When a sailor hauls a line through a cleat, the line bears on the front edge of the cleat's plastic base and would soon saw into it. This piece takes the rubbing instead.

- Rope: 3 to 6 mm, running square across the piece at its middle, but free to wander a little to either side. Its load reaches 785 N, part of which presses down.
- The base is moulded round the piece and supports it along its length, except over two holes of at most 1.5 mm, in a bed whose open mouth is 1.7 mm wide. The piece must not lift out through that mouth.
- The bed lies between two slots in the base that are 14.5 mm apart.
- It must not cut or fray the rope.
- Salt water, no care; 50,000 a year.

A round pin gives the rope a smooth curve to run on, and it can be cut from stock wire with no machining along its length. I choose stainless steel 316 for salt water.

At 2 mm across, it is 0.15 mm wider than the mouth on each side, so the bed holds it down. The base backs it except over the two small holes, so it hardly bends.

A length of 11 mm leaves 2.5 mm on each side of a 6 mm rope that runs in the middle, and ends short of the slots. Both ends get a 0.2 mm chamfer, then the pin is tumbled, so that no burr can reach the rope. Passivating comes last.

CAD program (CadQuery, mm):

```python
"""Wear pin."""

import cadquery as cq

wear_d = 2
wear_l = 11
wear_chamfer = 0.2

result = (
    cq.Workplane("XY")
    .circle(wear_d / 2)
    .extrude(wear_l / 2, both=True)
    .faces("<Z or >Z")
    .edges()
    .chamfer(wear_chamfer)
)
```
